Seal the joint between a cast encoder housing and its cast cover to IP65. Both rims are as cast or lightly milled, and four small screws are all that pull them together.

Origin is the motor axis, y up. The rim runs from radius 41.3 to 44.5, under a tower that narrows from 54 mm wide at y = 30 to 47 mm at its top, y = 75. M3 screws stand at (±18.5, 56) and (±26.5, -26.5), each in a 7.4 mm boss that joins the wall. Beside each screw, 3.9 mm further out, a 4 mm foot on the cover holds the rims 1.0 mm apart.

The screw holes are not sealed at their heads. 5,000 a year; the joint is opened for service.

The feet fix the gap at 1.0 mm whatever the screws do, so the gasket only has to fill it gently. Solid rubber would push back hard between four screws and bow the cover. Closed-cell sponge, 1.5 mm thick, is squeezed by a third and follows uneven castings.

Water can come down the screw holes, so the sealing line must run inside them. The strip is 3.7 mm wide along the rim and swells inward round each boss, to 5.7 mm from the screw's centre. A 4.2 mm slot, open to the outside, takes both screw and foot. That leaves 4 mm of sponge inside the screw, of which 2 mm lies on the boss, and only 1.6 mm lies on it at either side of the slot. This is the narrowest part of the seal and the place to watch in the spray test.

The shape is flat and is cut in one piece with a steel-rule die.

CAD program (FreeCAD, mm):

```python
"""Cover gasket M."""

import FreeCAD as App
import Part
from FreeCAD import Vector

SPONGE_FREE = 1.5

# encoder housing
drum_d, drum_wall = 90, 3
cover_lug, cover_foot, foot_out = 7.4, 4, 3.9  # a foot stands outside each screw, and the gasket passes inside it
tower_top, tower_w, tower_foot = 75.5, 48, 55
cover_screws = ((18.5, 56), (26.5, -26.5))

cover_places = [(side * x, y) for x, y in cover_screws for side in (-1, 1)]
LUG_ANGLES = (180, 0, 225, 315)  # from each cover screw to the wall
cover_lugs = [App.Placement(Vector(x, y, 0), App.Rotation(Vector(0, 0, 1), a)) for (x, y), a in zip(cover_places, LUG_ANGLES)]


def drum_outline(inset, corner_r=3):
    """A drum under a tower."""
    drum = Part.makeCylinder(drum_d / 2 - inset, SPONGE_FREE)
    drum.rotate(Vector(0, 0, 0), Vector(0, 0, 1), 90)  # the seam lies inside the tower
    foot, top, top_y = tower_foot / 2 - inset, tower_w / 2 - inset, tower_top - inset
    points = [Vector(foot, 30, 0), Vector(top, top_y, 0), Vector(-top, top_y, 0), Vector(-foot, 30, 0)]
    tower = Part.Face(Part.makePolygon(points + points[:1])).extrude(Vector(0, 0, SPONGE_FREE))
    keyhole = drum.fuse(tower).removeSplitter()
    corners = [e for e in keyhole.Edges if abs(e.CenterOfMass.z - SPONGE_FREE / 2) < 0.01 and e.CenterOfMass.y > 1]
    return keyhole.makeFillet(corner_r, corners)


def slot(x1, x2, width):
    """A slot along x, between the centres of its ends."""
    r = width / 2
    outline = Part.Wire([
        Part.LineSegment(Vector(x1, -r, 0), Vector(x2, -r, 0)).toShape(),
        Part.Arc(Vector(x2, -r, 0), Vector(x2 + r, 0, 0), Vector(x2, r, 0)).toShape(),
        Part.LineSegment(Vector(x2, r, 0), Vector(x1, r, 0)).toShape(),
        Part.Arc(Vector(x1, r, 0), Vector(x1 - r, 0, 0), Vector(x1, -r, 0)).toShape(),
    ])
    return Part.Face(outline).extrude(Vector(0, 0, SPONGE_FREE))


lug = Part.makeCylinder(cover_lug / 2 + 2, SPONGE_FREE)
foot = slot(0.4, 2 * foot_out - 0.4, cover_foot + 0.2)

opening = drum_outline(drum_wall + 1.2)
for place in cover_lugs:
    opening = opening.cut(lug.transformed(place.toMatrix()))

gasket = drum_outline(0.5).cut(opening)
for place in cover_lugs:
    gasket = gasket.cut(foot.transformed(place.toMatrix()))

result = gasket.removeSplitter()
Part.show(result)
```
